The left foot of a 106 g toy robot has to keep it standing on a 10° slope, with the centre of mass 38 mm up and about 3 mm behind the ankle's middle, and survive a 90 N pull at the toe. The body's two halves close round it from front and back: measured from the middle between the soles, their slot is 9.2 mm wide at x = −13 and 7.5 deep about y = 0, with ledges at z = 11.1 and above them a room 11.4 deep that ends at z = 13.8, and the body's underside rests on the foot along z = 6 + 0.19 × the distance from the middle. The other foot keeps to its own side of x = 0; 200,000 left feet a year.

On a 10° slope the weight shifts 38 × tan 10° = 7 mm. The sole is about 34 mm long, with 16 mm behind the ankle's middle and more in front, so there is margin both ways.

The foot hangs on a T-shaped post that fills the slot, with its head resting on the ledges. A 90 N pull at the toe bends the post with 90 × 19 mm over 71 mm³, or 24 MPa, against about 40 MPa for ABS. Two cores from below leave closed walls of 1.4 and 2 mm and a web between them, so there is no thick lump to sink. Two 1 mm ribs run from toe to heel under the post's side walls and spread its load into the shoe. One sharp corner at the root may still yield locally.

It is injection moulded in ABS and open underneath. The grooves under the T run along x, so one slide from the inner side forms both.

The part in CadQuery (millimetres):

```python
"""Left foot."""

import math
import cadquery as cq

DRAFT = 0.6
THIN = 1.2  # width of the sole's rim
FOOT_WELT = [(1.1, 3.5), (2.5, -5), (8.3, -12.3), (16, -16.8), (23, -18.9), (27.2, -15.2), (29.1, -5), (27, 6), (21, 14), (11, 17), (3.8, 12.5)]
FOOT_ANKLE = [(5, 2.5), (5.7, -1.3), (8.7, -3.8), (13, -5), (17.5, -5), (20.1, -3.8), (21.1, -0.8), (20.3, 4), (17, 8), (11.5, 9.2), (6.7, 7)]
FOOT_LEVELS = [(0, 0), (0.28, 0.14), (0.55, 0.44), (0.8, 0.78), (1, 1)]  # share of the height, share of the way from welt to ankle
SOLE_HIGH, SOLE_INSET, DECK_Z, DECK_RISE, FOOT_WALL, TRIM_HIGH = 1, 1, 6, 0.19, 1.5, 0.35
TOE = [(20.7, -6), (26, -21), (4, -21), (6, -13), (13.5, -9.6, 20.7, -6)]  # sunk between the side panels
STRAP = [(-2, 1), (9, -6.8, 20.7, -6.7), (32, -7.2), (32, 20), (-2, 20)]
ANKLE_DISCS = [((25.1, -1, 8.1), 43, 4.4), ((1.8, 1.5, 4.4), -57, 3.6)]  # middle, lean, diameter
ANKLE_X, ANKLE_Y, ANKLE_HOOK, ANKLE_Z, ANKLE_CAP = (8.5, 17.5), 3.6, 1.8, 11.2, 2.2  # the post that the torso traps
ANKLE_WALL = (1.4, 2)
FOOT_RIB_Z = 2.5


def tan(degrees):
    return math.tan(math.radians(degrees))


def block(x, y, z, r=0):
    """A box over three spans that widens by its draft from the first end of z to the second; r rounds it."""
    sections = []
    for place, more in zip(z, (0, abs(z[1] - z[0]) * tan(DRAFT))):
        section = cq.Sketch().rect(x[1] - x[0] + 2 * more, y[1] - y[0] + 2 * more)
        if r:
            section = section.vertices().fillet(r + more)
        sections.append(section.moved(cq.Location(cq.Vector(sum(x) / 2, sum(y) / 2, place))))
    return cq.Workplane("XY").placeSketch(*sections).loft(ruled=True)


def upright(path, height):
    """An outline (x, y) of corners and arcs, drawn up along z."""
    sketch = cq.Workplane("XY").moveTo(*path[0])
    for entry in path[1:]:
        if len(entry) == 4:
            sketch = sketch.threePointArc(entry[:2], entry[2:])
        else:
            sketch = sketch.lineTo(*entry)
    return sketch.close().extrude(height)


def deck(x):
    """The height of a foot's top."""
    return DECK_Z + DECK_RISE * x


def foot_ring(share, inset, z):
    """The plan between welt and ankle, so far inside the skin, at the height z(x)."""
    up = cq.Vector(0, 0, 1)
    plan = [cq.Vector(a) + (cq.Vector(b) - cq.Vector(a)) * share for a, b in zip(FOOT_WELT, FOOT_ANKLE)]
    plan = [p + up.cross((q - o).normalized()) * inset for o, p, q in zip(plan[-1:] + plan, plan, plan[1:] + plan)]
    points = [cq.Vector(p.x, p.y, z(p.x)) for p in plan[-2:] + plan[:-2]]
    return cq.Wire.assembleEdges([cq.Edge.makeSpline(points, periodic=True, parameters=list(range(len(points) + 1)))])


def foot_body(inset, bottom=SOLE_HIGH, lower=0):
    rings = [foot_ring(share, inset, lambda x: bottom + (deck(x) - lower - bottom) * high) for high, share in FOOT_LEVELS]
    return cq.Workplane(obj=cq.Solid.makeLoft(rings))


def ankle_tee():
    """A T whose two grooves run along x, with draft for the slide that forms them from the inner side."""
    x0, x1, cap = ANKLE_X[0] + 0.05, ANKLE_X[1] - 0.05, ANKLE_Y + ANKLE_HOOK - 0.1
    sections = []
    for x in (x0 - 1, x1 + 1):
        less = (x1 - x) * tan(DRAFT)
        edge = [(ANKLE_Y - less, deck(x) - 0.6), (ANKLE_Y - less, ANKLE_Z - 0.3), (ANKLE_Y - less + 0.3, ANKLE_Z + less), (cap - less, ANKLE_Z + less), (cap - less - 0.3, ANKLE_Z + ANKLE_CAP)]
        points = edge + [(-y, z) for y, z in edge[::-1]]
        sections.append(cq.Wire.makePolygon([cq.Vector(x, y, z) for y, z in points], close=True))
    return cq.Workplane(obj=cq.Solid.makeLoft(sections, True))


def make_right_foot():
    room = foot_body(SOLE_INSET + THIN, -0.5, FOOT_WALL)
    for x in (ANKLE_X[0] + ANKLE_WALL[0] / 2, ANKLE_X[1] - ANKLE_WALL[0] / 2):  # ribs from toe to heel
        room = room.cut(block((x - 0.5, x + 0.5), (-30, 30), (FOOT_RIB_Z, ANKLE_Z)))

    foot = (
        foot_body(0, lower=-0.1)
        .union(foot_body(-TRIM_HIGH, lower=-0.1).cut(upright(TOE, 15)))
        .union(foot_body(-2 * TRIM_HIGH, lower=-0.1).intersect(upright(STRAP, 15)))
    )
    for at, lean, d in ANKLE_DISCS:
        middle, normal = cq.Vector(at), cq.Vector(tan(lean), 0, 1)
        face = cq.Wire.makeCircle(d / 2, middle, normal)
        root = cq.Wire.makeCircle(d / 2 + 0.1, middle - cq.Vector(0, 0, 2), normal)
        foot = foot.union(cq.Workplane(obj=cq.Solid.makeLoft([face, root], True)))

    top = cq.Plane(origin=(0, 0, DECK_Z), xDir=(1, 0, DECK_RISE), normal=(-DECK_RISE, 0, 1))
    foot = foot.cut(cq.Workplane(top).rect(100, 100).extrude(30))

    sole = cq.Solid.extrudeLinear(foot_ring(0, SOLE_INSET, lambda x: 0), [], cq.Vector(0, 0, SOLE_HIGH))
    post = ankle_tee().intersect(block((ANKLE_X[0] + 0.05, ANKLE_X[1] - 0.05), (-20, 20), (ANKLE_Z + ANKLE_CAP + 0.1, DECK_Z)))
    foot = foot.union(cq.Workplane(obj=sole)).union(post).cut(room)

    wall, middle = ANKLE_WALL[0], sum(ANKLE_X) / 2
    half = ANKLE_Y - ANKLE_WALL[1]
    for x in ((ANKLE_X[0] + wall + 0.1, middle - wall / 2), (middle + wall / 2, ANKLE_X[1] - wall - 0.1)):
        foot = foot.cut(block(x, (-half, half), (ANKLE_Z + ANKLE_CAP - wall, 4), r=0.5))
    return foot


result = make_right_foot().mirror("YZ")
```
